- Backbone of a motorised hand. Datum: the wrist's axis at the wrist plate's underside; x to the thumb, y to the back, z to the fingertips, in mm.
- Stands on the plate at z 6.
- Four finger blocks sit at x 30, 11.5, -7, -25.5 and z 72.5, 75.5, 71, 66. Each has a tang 12.4 wide and 9.5 long on the plane y -10.5, with an M3 screw 4.8 below its seat.
- Thumb axis at x 18.7, y -14, its lower bearing in the plate. Above z 59 a 6 mm sleeve needs a bearing. The thumb's arm, at z 53.8 to 56.7, must be stopped at both ends of 95°.
- Control board at y 5 on M2 posts at (x, z) 0.75, 23.5; -22.8, 46; 26.2, 48.5. Plugs at x -15 to -7, z 28 to 50 are reached from the palm.
- A driver for the thumb's lock screw passes along x at y -14, z 20.5.
- The palm cover is held by an M3 screw at x 2.6, z 31, on the plane y -14.5, the back panel by two M2 posts at (x, z) -13.5, 62; 18.5, 62, on the plane y -3.5. The switch in the palm cover reaches back to y -8 near x -15, z 11.
- Loads: 10.8 N per fingertip, about 1.1 N m at each seat; 19.6 N at the thumb.
- 400 a year.

The frame ties four finger seats and one thumb bearing to a small foot, so I mill it from 6061 plate, from both sides. Two posts on the foot carry a bar with a step for each block. The window between the posts gives access to the board's plugs.

The posts are 10.5 mm deep. Behind the finger seats 7 mm remain, enough for M3 threads. The right post has a rib to y -14.5, with a notch 4.4 mm wide for the driver.

The thumb's lug reaches forward to y -19, which leaves 2 mm of metal in front of the 6 mm bore. Under the bar a pad 4.5 mm thick meets the thumb's arm at both ends of the swing.

The two thumb bearings sit in different pieces, so screws alone can't line them up. Two 2.5 mm dowels in the foot do that, and three M3 screws from below only clamp. Foot threads, dowel holes and bearing bore are made in a jig.

The model, in CadQuery:

```python
"""Palm frame."""

import cadquery as cq

DOWEL_PLAY = 0.02
DOWEL_ROOM = 1.2
PITCH, INDEX_X, KNUCKLE_Y = 18.5, 30, -7.5
FINGER_X = [INDEX_X - k * PITCH for k in range(4)]
KNUCKLE_H = (95, 98, 93.5, 88.5)
SWING_X, SWING_Y = 18.7, -14
LEAD_IN = 0.3
BLOCK_FRONT = -9.5
BLOCK_BASE = -22.5
TANG_T = 6.5
MOUNT_Z = BLOCK_BASE - 4.8
PANEL_SCREWS = ((-13.5, 62), (18.5, 62))
COVER_SCREW = (2.6, 31)
PLATFORM_T = 6
BAR_FRONT = KNUCKLE_Y + BLOCK_FRONT + TANG_T
BAR_BACK, FRAME_BACK, FOOT_FRONT, RIB_FRONT, TOP_LUG_FRONT = -3.5, 0, -7, -14.5, -19
FRAME_LEFT = [(-30.5, 57), (-27, 50), (-20, 16), (-20, PLATFORM_T)]
FRAME_WINDOW = [(-14.5, 14, 3.2), (-20.5, 55, 3.2), (-2.5, 55, 3.2), (-2.5, 14, 3.2)]
RIB_X, RIB_TOP, FOOT_TOP, BACK_STEP = (-2.5, 4), 59, 19, 57
TOP_LUG_X, TOP_LUG_H = (12.3, 33), (59, 62.8)
NIB = [(TOP_LUG_X[0], 57.2), (15.2, 57.2), (15.6, TOP_LUG_H[0], 2)]  # under the lug's end
NIB_HOLE, NIB_HOLE_D = (13.9, 59.2), 1.2
FRAME_RIGHT = [(4, PLATFORM_T), (4, 59, 3), (11.9, 59, 2), *NIB, (33, 59), (36, 67)]
DROP_ARM_X, DROP_ARM_H = (24, 29.8), (45.5, 65)
STOP_X, STOP_H = 25.45, 53.8  # the pad that ends the thumb's swing both ways
FRAME_SCREWS = ((0.75, -11), (0.75, -3.5), (-16, -3.5))
FRAME_DOWELS, FRAME_DOWEL_D, FRAME_DOWEL_L = ((0.75, -7.25), (-11.5, -3.5)), 2.5, 6  # they put the thumb's two bearings in line
BOARD_SCREWS = ((0.75, 23.5), (-22.8, 46), (26.2, 48.5))
CARRIER_W = 12
DRIVER_WAY = 4.4  # a notch in the frame's rib, in line with the lock screw
SLEEVE_D = 6
LOCK_SCREW_H = 20.5
PITCHES = {2: 0.4, 3: 0.5}
X = cq.Vector(1, 0, 0)
Y = cq.Vector(0, 1, 0)
Z = cq.Vector(0, 0, 1)


def front(y):
    """The plane at y as seen from the palm; it extrudes toward the viewer."""
    return cq.Workplane("XZ", origin=(0, y, 0))


def outline(points):
    """A face through (u, v) or (u, v, corner radius)."""
    sketch = cq.Sketch().polygon([p[:2] for p in [*points, points[0]]])
    for u, v, r in (p for p in points if len(p) == 3):
        sketch = sketch.reset().vertices(cq.selectors.NearestToPointSelector((u, v, 0))).fillet(r)
    return sketch.reset()


def hole(at, along, d, depth, **more):
    """A drilled hole, depth to its shoulder; more: tap, tap_depth, countersink."""
    return dict(at=cq.Vector(*at), along=along, d=d, depth=depth, **more)


def tapped(at, along, size, length):
    pitch = PITCHES[size]
    return hole(at, along, size - pitch, length + 2 * pitch, tap=size, tap_depth=length)


def chamfered(h):
    return {**h, "countersink": round(h["d"] + 2 * LEAD_IN, 1)}


def drilled(holes):
    """What these holes take away."""
    cuts = []
    for h in holes:
        r, depth = h["d"] / 2, h["depth"]
        wall = [(r, depth), (0, depth + 0.6 * r)]
        if "tap" in h:
            wall = [(h["tap"] / 2, h["tap_depth"]), (r, h["tap_depth"]), *wall]
        mouth, sink = wall[0][0], h.get("countersink", 0) / 2
        top = [(0, -1), (sink, -1), (sink, 0), (mouth, sink - mouth)] if sink else [(0, 0), (mouth, 0)]
        plane = cq.Plane(h["at"], X, X.cross(h["along"]))  # its y runs down the hole
        cuts.append(cq.Workplane(plane).polyline(top + wall).close().revolve(360, (0, 0, 0), (0, 1, 0)))
    return cuts


SEATS = [h + BLOCK_BASE for h in KNUCKLE_H]
FRAME_FRONT_HOLES = [tapped((x, BAR_FRONT, h + MOUNT_Z), Y, 3, 8.2) for x, h in zip(FINGER_X, KNUCKLE_H)] + [tapped((COVER_SCREW[0], RIB_FRONT, COVER_SCREW[1]), Y, 3, 6.5)]
NIB_HOLES = [hole((NIB_HOLE[0], TOP_LUG_FRONT, NIB_HOLE[1]), Y, NIB_HOLE_D, 3)]
FRAME_BACK_HOLES = [tapped((x, FRAME_BACK, h), -Y, 2, 4.4) for x, h in BOARD_SCREWS] + [tapped((x, BAR_BACK, h), -Y, 2, 3.8) for x, h in PANEL_SCREWS]
FRAME_END_HOLES = [*[tapped((x, y, PLATFORM_T), Z, 3, 6.8) for x, y in FRAME_SCREWS], hole((SWING_X, SWING_Y, TOP_LUG_H[1]), -Z, SLEEVE_D, 6.5),
                   *[chamfered(hole((x, y, PLATFORM_T), Z, FRAME_DOWEL_D + DOWEL_PLAY, FRAME_DOWEL_L / 2 + DOWEL_ROOM)) for x, y in FRAME_DOWELS]]


def frame_outline():
    """Two posts on a foot, and a bar with a step for each knuckle block."""
    steps = [(FRAME_RIGHT[-1][0], SEATS[0])]
    for k in range(3):
        rising = SEATS[k + 1] > SEATS[k]
        x = FINGER_X[k] - PITCH / 2 + (-1 if rising else 1)
        steps += [(x, SEATS[k], 2), (x, SEATS[k + 1])] if rising else [(x, SEATS[k]), (x, SEATS[k + 1], 2)]
    return outline([*FRAME_RIGHT, *steps, (FRAME_LEFT[0][0], SEATS[3]), *FRAME_LEFT])


def frame_rib():
    (left, right), (x, h) = RIB_X, COVER_SCREW
    return outline([(left, PLATFORM_T), (right, PLATFORM_T), (right, h - 5, 4), (x + 3.2, h, 4), (right, h + 5, 4), (right, RIB_TOP), (left, RIB_TOP, 5)])


def top_lug():
    (left, right), (low, high) = TOP_LUG_X, TOP_LUG_H
    return outline([*NIB, (right, low), (right, high), (left, high)])


def drop_arm():
    (left, right), (low, high) = DROP_ARM_X, DROP_ARM_H
    return outline([(left, low, 2), (right, low, 2), (right, high, 2), (left, high, 2)])


def swing_stop():
    left, right, top = STOP_X, DROP_ARM_X[1], TOP_LUG_H[0]
    return outline([(left, STOP_H), (right, STOP_H), (right, top, 2), (right + 2.2, top), (right + 2.2, top + 1), (left - 2.2, top + 1), (left - 2.2, top), (left, top, 2)])


frame = (
    front(FRAME_BACK).placeSketch(frame_outline()).extrude(FRAME_BACK - BAR_FRONT)
    .union(front(FRAME_BACK).placeSketch(frame_rib()).extrude(FRAME_BACK - BAR_FRONT))
    .cut(front(FRAME_BACK).placeSketch(outline(FRAME_WINDOW)).extrude(FRAME_BACK - BAR_FRONT))
    .cut(cq.Workplane(origin=(0, BAR_BACK, BACK_STEP)).box(100, 10, 30, centered=(True, False, False)))
    # room for the switch
    .cut(cq.Workplane(origin=(RIB_X[0] - 30, FOOT_FRONT - 10, FOOT_TOP - 30)).box(30, 10, 30, centered=False))
    .union(front(BAR_FRONT).placeSketch(frame_rib()).extrude(BAR_FRONT - RIB_FRONT))
    .cut(cq.Workplane(origin=(0, SWING_Y, LOCK_SCREW_H)).box(4 * RIB_X[1], DRIVER_WAY, DRIVER_WAY))
    .union(front(BAR_FRONT).placeSketch(top_lug()).extrude(BAR_FRONT - TOP_LUG_FRONT))
    .union(front(FRAME_BACK).placeSketch(drop_arm()).extrude(FRAME_BACK - BAR_BACK))
    .union(front(BAR_BACK).placeSketch(swing_stop()).extrude(BAR_BACK - SWING_Y - CARRIER_W / 2))
)
for cut in drilled(FRAME_FRONT_HOLES + NIB_HOLES + FRAME_BACK_HOLES + FRAME_END_HOLES):
    frame = frame.cut(cut)

result = frame
```
